A room thermostat's sensor sits outside a heater's right side panel, where it feels room air. It needs a cover that also keeps it in place.

Datum: the centre of the 15 mm hole in the panel through which the sensor is passed.

- Sensor: a coil 14 mm in diameter and 12.5 mm long, standing out from the panel. After passing the hole it drops 9 mm and must stay there.
- Two 3.4 mm holes in the 0.8 mm panel are 12 mm to the rear, one 2.5 mm above the datum and one 11.5 mm below. They are reached from inside the cabinet.
- The front panel's edge is 13 mm ahead; louvres begin 52 mm to the rear.
- Room air must reach the coil; fingers must not.
- It is in plain view and gets knocked by vacuum cleaners.
- 20,000 a year.

A small visible box with screw bosses and vents suits injection moulding. I use flame-retardant polycarbonate with 2 mm walls and 1 degree of draft. It is 30 mm square and 16.5 mm high, so the 12.5 mm coil has 2 mm to spare under the lid, and the front edge stays 2 mm clear of the front panel.

Two 6 mm bosses take 2.9 mm tapping screws from inside the cabinet, so no screw shows. A thin post under the lid stands in line with the panel's hole. It passes 1 mm above the dropped coil and stops it from rising back.

Three slots, 12 x 2 mm, lie in the lid over the coil. They run straight through in the mould's opening direction, so the tool needs no slides. Outer edges are rounded by 3 mm against knocks.

The part in FreeCAD (millimetres):

```python
"""Sensor cover.

The origin is the middle of the 30 mm square, on the panel's outer face; x points to the rear, y up and z away from the panel.
The brief's datum, the centre of the panel's 15 mm hole, is at x = -4, y = 4.5.
"""

import math

import FreeCAD as App
import Part
from FreeCAD import Vector

WALL = 2
DRAFT = 1
ROOT_R = 0.8
POD = 30
POD_H = 16.5
POD_BOSSES = ((8, -7), (8, 7))
SENSOR_X = -4
SENSOR_DROP = 9
SMALL_PILOT = 2.3
POD_VENTS = [(SENSOR_X + x, -SENSOR_DROP / 2) for x in (-4, 0, 4)]

Z_AXIS = Vector(0, 0, 1)


def rounded_square(size, radius, z):
    h = size / 2
    c = h - radius
    return Part.Wire([
        Part.makeCircle(radius, Vector(c, c, z), Z_AXIS, 0, 90),
        Part.makeLine(Vector(c, h, z), Vector(-c, h, z)),
        Part.makeCircle(radius, Vector(-c, c, z), Z_AXIS, 90, 180),
        Part.makeLine(Vector(-h, c, z), Vector(-h, -c, z)),
        Part.makeCircle(radius, Vector(-c, -c, z), Z_AXIS, 180, 270),
        Part.makeLine(Vector(-c, -h, z), Vector(c, -h, z)),
        Part.makeCircle(radius, Vector(c, -c, z), Z_AXIS, 270, 360),
        Part.makeLine(Vector(h, -c, z), Vector(h, c, z)),
    ])


def drafted_block(size, corner_r, height, top_r):
    inset = height * math.tan(math.radians(DRAFT))
    bottom = rounded_square(size, corner_r, 0)
    top = rounded_square(size - 2 * inset, corner_r - inset, height)
    block = Part.makeLoft([bottom, top], True, True)
    top_edges = [e for e in block.Edges if all(v.Z > height - 0.001 for v in e.Vertexes)]
    return block.makeFillet(top_r, top_edges)


cover = drafted_block(POD, 4, POD_H, 3)
cavity = drafted_block(POD - 2 * WALL, 4 - WALL, POD_H - WALL, ROOT_R)
cover = cover.cut(cavity)

for x, y in POD_BOSSES:
    boss = Part.makeCone(3, 3.25, POD_H - WALL, Vector(x, y, 0))
    pilot = Part.makeCone(SMALL_PILOT / 2 + 0.05, SMALL_PILOT / 2 - 0.1, POD_H - WALL, Vector(x, y, 0))
    cover = cover.fuse(boss).cut(pilot)

# keeps the sensor from rising to its hole
stop = Part.makeCone(0.8, 1, POD_H / 2, Vector(SENSOR_X, SENSOR_DROP / 2, POD_H / 2 - WALL))
cover = cover.fuse(stop)

vents = []
for x, y in POD_VENTS:
    z = POD_H - WALL
    slot = Part.Wire([
        Part.makeCircle(1, Vector(x, y + 5, z), Z_AXIS, 0, 180),
        Part.makeLine(Vector(x - 1, y + 5, z), Vector(x - 1, y - 5, z)),
        Part.makeCircle(1, Vector(x, y - 5, z), Z_AXIS, 180, 360),
        Part.makeLine(Vector(x + 1, y - 5, z), Vector(x + 1, y + 5, z)),
    ])
    vents.append(Part.Face(slot).extrude(Vector(0, 0, WALL)))

result = cover.cut(vents)
Part.show(result)
```
